This is the housing that joins a dust filter to its fan, over a litter bin. One per machine, 200 a year. Datum: centre of the filter, x across, y along.

The filter is 300 × 195 mm. Above its gasket, a foam frame of 297 × 190 pushes into the housing from below, and the pleats rise 39 mm into it. The frame has a 4.5 mm hole in the middle of each 195 mm side, 10 mm above the gasket. It must be held there and released by hand.

On top stand a fan of 1.3 kg at x -70, with a 90 mm inlet and four M4 screws on a 186 mm circle at 45 degrees, and a shaker of 0.4 kg at x 105, with M4 screws at y ±38. Two 3 mm plates, 296 × 53, close the y ends and carry the hinge. The air is damp, and below the filter it is full of grit.

With the two ends given as plates, what remains is a roof and two sides. That is one strip with two bends, laser-cut and folded from 2 mm stainless 304. The filter keeps the grit out of the housing, but not the damp, and a coating would be broken at the threads and under the shaken screws.

It is 300 mm wide, 195 mm long and 55 mm high. The 296 mm between its sides and 189 mm between the end plates squeeze the foam frame by 1 mm each way. Inside, 53 mm leaves 14 mm between the pleats and the roof, so the fan draws from the whole filter and not only from under its inlet.

The roof has the 90 mm inlet and 4.5 mm holes for fan and shaker. All holes are cut in the flat.

Each side has one M4 thread, 10 mm above its lower edge. A thumb screw goes through it into the filter's frame. Two millimetres give not quite three turns of thread, enough for a screw that is only turned by hand and locates the frame.

The part in CadQuery (millimetres):

```python
"""Filter box. x and y start at the filter's centre, and z = 0 is the top of the roof."""

import math
import cadquery as cq


def sin(angle):
    return math.sin(math.radians(angle))


def cos(angle):
    return math.cos(math.radians(angle))


def ring(diameter, count, start=0):
    return [(diameter / 2 * cos(start + 360 * k / count), diameter / 2 * sin(start + 360 * k / count)) for k in range(count)]


PANEL = 2
FILTER = (300, 195)
FILTER_BOX_H = 55
FILTER_PEG_Z = 10
FAN_X, FAN_INLET, FAN_SCREWS, SHAKER_X, SHAKER_SCREWS = -70, 90, ring(186, 4, 45), 105, [(0, -38), (0, 38)]
CLEAR = {3: 3.4, 4: 4.5, 5: 5.5, 6: 6.6, 8: 9, 10: 10.5}


def moved(spots, by):
    return [(u + by[0], v + by[1]) for u, v in spots]


(width, length), drop = FILTER, -FILTER_BOX_H
inside = (
    cq.Workplane("XY", origin=(0, 0, drop))
    .box(width - 2 * PANEL, length, FILTER_BOX_H - PANEL, centered=(True, True, False))
    .edges("|Y and >Z")
    .fillet(PANEL)
)
box = (
    cq.Workplane("XY", origin=(0, 0, drop))
    .box(width, length, FILTER_BOX_H, centered=(True, True, False))
    .edges("|Y and >Z")
    .fillet(2 * PANEL)
    .cut(inside)
)
box = (
    box.copyWorkplane(cq.Workplane("XY"))
    .pushPoints([(FAN_X, 0)])
    .hole(FAN_INLET)
    .copyWorkplane(cq.Workplane("XY"))
    .pushPoints(moved(FAN_SCREWS, (FAN_X, 0)) + moved(SHAKER_SCREWS, (SHAKER_X, 0)))
    .hole(CLEAR[4])
)
pegs = cq.Workplane("YZ").center(0, drop + FILTER_PEG_Z).circle(4 / 2).extrude(width, both=True)

result = box.cut(pegs)
```
